Two swinging blades must be joined to the rotor shaft of a folding toy drone. Heights are from the shaft's top end.

- Shaft: 2.0 mm, free from -11.7 mm upward, with a 1.25 mm cross hole at -1.9 mm for a 1.2 x 5 mm screw. The head is 2.3 mm across.
- Blades: each has an eye 6.6 mm across and 2.1 mm thick, with a 3.2 mm hole. The eyes turn on axes 4.8 mm either side of the shaft, from 1.6 to 3.7 mm up.
- Each blade swings 90° either way and stops there. At 3.5 mm from its axis it is about 6.6 mm wide. The back of its eye may carry a gate stub of 0.5 mm.
- A keeper plate lies on top at 3.8 mm, held by a 1.4 mm screw on each blade's axis.
- At 7,150 rpm each blade pulls outward with 11 N. Torque is 5.1 mN m.
- Blades can be changed with a screwdriver.
- 800,000 a year.

The pull of the blades is the main load. Each blade turns on a 3 mm post with a 1.1 mm pilot hole. Even without help from the keeper, the post bends with 11 x 1.15 / 2.6 = 5 MPa, which ABS carries easily. The posts are 2.3 mm high and leave the eyes 0.2 mm of play.

A plate of 16.4 x 7 x 1.5 mm carries them. Under it a sleeve, 11.4 mm long, keeps the rotor square on the shaft. The cross screw threads into the sleeve, and a flat seats its head.

Between the posts stand two stops, 1.2 mm thick, which end the swing. The web that joins them is just as thick and stands 0.9 mm back from each eye, so the 0.5 mm gate stub passes.

The hub is injection moulded along the shaft. Only the screw's hole and seat need slides.

CAD program (build123d, mm):

```python
"""Hub. The shaft's top end, from which the brief counts heights, is at z = 57.7; z points up."""

import math
from build123d import *

DRAFT = 1.0
FINE_DRAFT = 0.6
POD_PILOT = 1.1
PIN_PILOT = 1.0
PIN_HEAD = 2.6
SHAFT_D = 2
SHAFT_Z1 = 57.7
CROSS_Z = 55.8
SLEEVE_D, SLEEVE_Z, HUB_L, HUB_W, HUB_Z0, HUB_Z1 = 5.3, 46.3, 16.4, 7, 57.7, 59.2
KEEPER_Z0 = 61.5
PIVOT_R, POST_D, EYE_D, CROSS_SEAT = 4.8, 3, 6.6, 2.4
BLADE_STOP_T = 1.2  # the two stops between the hub's posts, and their web


def outline(points, inset=0):
    """A sketch through corners (x, y) or (x, y, radius), drawn in by inset."""
    corners = [(Vector(p[0], p[1]), p[2] if len(p) > 2 else 0) for p in points]
    if sum(a.cross(b).Z for (a, _), (b, _) in zip(corners, corners[1:] + corners[:1])) < 0:
        corners.reverse()
    bends = []
    for k, (p, r) in enumerate(corners):
        a, b = (p - corners[k - 1][0]).normalized(), (corners[(k + 1) % len(corners)][0] - p).normalized()
        turn = math.atan2(a.cross(b).Z, a.dot(b))
        inward = Vector(-a.Y - b.Y, a.X + b.X).normalized()
        p += inward * (inset / math.cos(turn / 2))
        r = r and max(r - inset * math.copysign(1, turn), 0.2)
        run = r * abs(math.tan(turn / 2))
        bends.append((p - a * run, p + inward * math.copysign(r / math.cos(turn / 2) - r, turn), p + b * run) if r else (p,))
    edges = []
    for bend, after in zip(bends, bends[1:] + bends[:1]):
        if len(bend) > 1:
            edges.append(Edge.make_three_point_arc(*bend))
        if (after[0] - bend[-1]).length > 1e-6:
            edges.append(Edge.make_line(bend[-1], after[0]))
    return Face(Wire(edges))


def flipped(points):
    return [(-p[0], *p[1:]) for p in reversed(points)]


def plan(half, inset=0):
    """A sketch that is symmetric about x = 0."""
    return outline(half + flipped([p for p in half if p[0]]), inset)


def rect(x0, x1, y0, y1, r=0):
    return outline([(x0, y0, r), (x1, y0, r), (x1, y1, r), (x0, y1, r)])


def disc(d, at=(0, 0)):
    return Face(Wire.make_circle(d / 2, Plane((*at, 0))))


def discs(d, spots):
    return [disc(d, at) for at in spots]


def pad(sketch, z0, z1, draft=DRAFT, on=Plane.XY, mode=Mode.ADD):
    """Extrudes sketches from z0 to z1 along the plane's normal; the draft draws them in toward z1."""
    faces = [on.offset(z0) * face for face in (sketch if isinstance(sketch, list) else [sketch])]
    return extrude(faces, abs(z1 - z0), dir=on.z_dir * math.copysign(1, z1 - z0), taper=draft, mode=mode)


def pocket(sketch, z0, z1, draft=DRAFT, on=Plane.XY):
    return pad(sketch, z0, z1, draft, on, Mode.SUBTRACT)


def tool(sketch, z0, z1, draft=DRAFT, on=Plane.XY):
    return pad(sketch, z0, z1, draft, on, Mode.PRIVATE)


def turned(profile, axis=Axis.Z, mode=Mode.ADD):
    """Revolves a profile of (radius, z) about z, or of (x, radius) about x."""
    return revolve((Plane.XZ if axis == Axis.Z else Plane.XY) * outline(profile), axis, mode=mode)


ACROSS = Plane.XZ  # sketches of (x, z); its normal is -y


def hub_plan():
    return rect(-HUB_L / 2, HUB_L / 2, -HUB_W / 2, HUB_W / 2, HUB_W / 2)


PIVOTS = [(PIVOT_R, 0), (-PIVOT_R, 0)]


def cross_hole():
    """The cross screw's pilot and the flat under its head."""
    return [tool(disc(PIN_PILOT, (0, CROSS_Z)), -SLEEVE_D, SLEEVE_D, 0, ACROSS), tool(disc(PIN_HEAD, (0, CROSS_Z)), -SLEEVE_D, -CROSS_SEAT, 0, ACROSS)]


wall = PIVOT_R - EYE_D / 2 - 0.05
with BuildPart() as hub:
    pad(hub_plan(), HUB_Z1, HUB_Z0, 3)
    pad(disc(SLEEVE_D + 0.1), HUB_Z0, SLEEVE_Z, FINE_DRAFT)
    pad(discs(POST_D, PIVOTS), HUB_Z1, KEEPER_Z0, 0)
    # the blades' stops, on a web that stands back from the gate's remnant on each eye
    x, y = BLADE_STOP_T / 2, HUB_W / 2 - BLADE_STOP_T
    pad(plan([(wall, -HUB_W / 2), (wall, -y), (x, -y), (x, y), (wall, y), (wall, HUB_W / 2)]), HUB_Z1, KEEPER_Z0, 0)
    r = SHAFT_D / 2 + 0.02
    turned([(0, SLEEVE_Z), (r + 0.3, SLEEVE_Z), (r, SLEEVE_Z + 0.3), (r, SHAFT_Z1), (0, SHAFT_Z1)], mode=Mode.SUBTRACT)
    pocket(discs(POD_PILOT, PIVOTS), HUB_Z0, KEEPER_Z0, 0)
    add(cross_hole(), mode=Mode.SUBTRACT)

result = hub.part
```
